- Pivot for the swinging wheel arm of a floor robot. It turns with the arm, through 26° and back.
- Datum: the free face of the first bearing lug; distances run along the axis.
- Lugs of glass-filled nylon with 4.2 mm holes: 0 to 3.4, and 29.2 to 32.6.
- Arm, of glass-filled nylon too: a blind 3.96 mm bore from 32.75 to 40.5, which must grip the shaft.
- The shaft also keeps the arm from moving away from the lugs. In front of the first lug there is 3.5 mm of room.
- It goes in from that side, through both lugs.
- Load at the second lug: 25 N across, 0.25 N m of bending.
- Damp dust from wet mopping.
- Two per robot: 200,000 a year.

A pin with a head and a knurled far end does all of this: the head stops against the first lug and the far end is pressed into the arm. Cold heading forms it from wire in one blow with no chips, which suits 200,000 a year; turning would waste the bar round the shank. C10C heads easily, and zinc plating keeps rust off it.

The diameter is 4 mm, for 0.1 mm of clearance all round in the lugs. Bending gives 32 × 250 / (π × 4³) = 40 MPa, low for this steel.

A smooth end can't be trusted to keep its grip: it has only 0.04 mm of interference, a moulded bore can vary by as much, and nylon creeps and swells in the damp. The arm could then work its way off the shaft. So the shank has a straight knurl from 33.5 to 39.5 mm, rolled after heading to 4.1 mm across its 24 ridges. That gives 0.14 mm of interference in the arm, or 0.1 mm in a bore that is 0.04 mm too wide, and still passes through the 4.2 mm holes.

The shank is 40 mm long. It reaches 7.25 mm into the bore and stops 0.5 short of its end, so the head always seats first. The head is 7 mm across and 1.5 thick, within the 3.5 mm of room. A small chamfer leads the tip through both lugs.

The part in CadQuery (millimetres):

```python
"""Pivot shaft."""

import cadquery as cq

PIVOT_D = 4.0
PIVOT_L = 40.0
PIVOT_HEAD_D = 7.0
PIVOT_HEAD_H = 1.5
PIVOT_KNURL = 6.0  # length of the knurl that grips the arm
PIVOT_KNURL_Z = 33.5
PIVOT_KNURL_D = 4.1  # across the ridges; the lugs' holes are 4.2
PIVOT_RIDGES = 24


def turned(profile):
    """A section of (radius, z) points revolved about z with its seam on +y."""
    return cq.Workplane("YZ").polyline(profile).close().revolve(360, (0, 0), (0, 1))


def headed(d, length, head_d, head_h):
    """The section of a pin with a flat head, whose underside is z = 0."""
    return [(0, -head_h), (head_d / 2 - 0.3, -head_h), (head_d / 2, -head_h + 0.3), (head_d / 2, 0), (d / 2, 0), (d / 2, length - 0.5), (d / 2 - 0.4, length), (0, length)]


def knurl(d, ridge_d, ridges, length, z):
    """The ridges of a straight knurl, rooted in a shank of diameter d."""
    h = ridge_d - d
    ridge = cq.Workplane("XY").polyline([(h / 2, 0), (-h / 2, 2 * h), (-h / 2, -2 * h)]).close().extrude(length).val()
    return (
        cq.Workplane("XY", origin=(0, 0, z))
        .polarArray(d / 2, 0, 360, ridges)
        .eachpoint(lambda loc: ridge.moved(loc))
    )


PIVOT_SECTION = headed(PIVOT_D, PIVOT_L, PIVOT_HEAD_D, PIVOT_HEAD_H)

result = turned(PIVOT_SECTION).union(
    knurl(PIVOT_D, PIVOT_KNURL_D, PIVOT_RIDGES, PIVOT_KNURL, PIVOT_KNURL_Z)
)
```
